Please design the rear lifting arm for a mower deck that hangs on four parallel arms. A tie rod turns this one; its tip carries a rear corner of the deck.

Everything is measured from the pivot, with the deck raised. The pivot hub is a steel sleeve, 25 mm outside and 31 mm long, fixed in the arm. The deck's 10 mm pin is 166 mm away, to the rear and 10° above level. The tie rod's 8 mm pin is 25 mm ahead and 61 mm up; its standard fork has an 8 mm slot, open 32 mm behind the pin. The deck's hanger plate runs 1 mm beside the arm.

The arm swings down 47°. If the deck jams at this corner, the lift can put 130 N m into the arm. It works above the deck in dust and wet clippings. Number needed: 800 a year.

The fork's slot settles the thickness: 8 mm plate, S235, laser-cut. All three joints lie in one plane, so the arm is flat and clears the hanger beside it.

The outline is drawn tight round the joints: 20 mm radius at the hub, 15 at the deck pin, 13 at the tie pin. The last leaves the fork's slot floor, 32 mm away, well clear. A 15 mm fillet eases the inner corner where the two limbs meet.

At 130 N m the tip force is 130 / 0.166 = 780 N. Just outside the hub the limb is about 39 mm deep: 780 × 146 / (8 × 39² / 6) = 56 MPa. Strength is ample.

The hub's hole is 25.3 mm, so the sleeve slips in before it is welded. The pin holes are 10.3 and 8.3 mm. The arm is powder coated black after welding, except on both faces within 25 mm of the tie pin: 0.08 mm of coat on each would use up the small play in the fork's slot. These faces are greased instead, and where the plate is rolled thick they are ground until the fork slides freely. The hub's bore is plugged during coating, as the pivot's bushes are pressed into it and a coat there would pinch them.

CAD program (build123d, mm):

```python
"""Rear crank."""

import math
from build123d import *

def step(point, length, degrees):
    """The point that lies a length away at an angle."""
    return point[0] + length * math.cos(math.radians(degrees)), point[1] + length * math.sin(math.radians(degrees))


def bearing_of(a, b):
    return math.degrees(math.atan2(b[1] - a[1], b[0] - a[0]))


CRANK_T = 8
CRANK_L = 166
CRANK_RISE = 10
CRANK_TIP = step((0, 0), CRANK_L, 180 - CRANK_RISE)
TIE_PIN = (25, 61)
CRANK_HUB_D = 25


def outline(points):
    """A face through corners (x, y) or (x, y, corner radius); an entry [x, y] is a point on an arc between its neighbours."""
    with BuildSketch() as face:
        with BuildLine():
            for before, here, after in zip(points[-1:] + points[:-1], points, points[1:] + points[:1]):
                if isinstance(here, list):
                    ThreePointArc(before[:2], tuple(here), after[:2])
                elif not isinstance(after, list):
                    Line(here[:2], after[:2])
        make_face()
        for x, y, radius in (p for p in points if len(p) == 3):
            fillet(face.vertices().sort_by_distance((x, y, 0))[0], radius)
    return face.sketch


def tangents(circles):
    """For circles (centre, radius) in anticlockwise order: the outward direction of the straight from each to the next."""
    return [bearing_of(a, b) - math.degrees(math.acos((r - s) / math.dist(a, b))) for (a, r), (b, s) in zip(circles, circles[1:] + circles[:1])]


def wrapped(circles):
    """The face inside a band that is drawn tight round circles (centre, radius) in anticlockwise order."""
    out, points = tangents(circles), []
    for k, (centre, radius) in enumerate(circles):
        points += [step(centre, radius, out[k - 1]), list(step(centre, radius, out[k - 1] + (out[k] - out[k - 1]) % 360 / 2)), step(centre, radius, out[k])]
    return outline(points)


def plate(face, thickness, holes=()):
    """A flat piece about z = 0, with holes (centre, diameter)."""
    with BuildPart() as piece:
        with BuildSketch():
            add(face)
            for centre, diameter in holes:
                with Locations(centre):
                    Circle(diameter / 2, mode=Mode.SUBTRACT)
        extrude(amount=thickness / 2, both=True)
    return piece.part


lobe = TIE_PIN
lobe_r = 13
holes = []

with BuildSketch() as face:
    add(wrapped([((0, 0), 20), (CRANK_TIP, 15)]))
    add(wrapped([((0, 0), 20), (lobe, lobe_r)]))
    fillet(face.vertices().sort_by_distance((-14, 20, 0))[0], 15)

result = plate(face.sketch, CRANK_T, [((0, 0), CRANK_HUB_D + 0.3), (CRANK_TIP, 10.3), (TIE_PIN, 8.3), *holes])
```
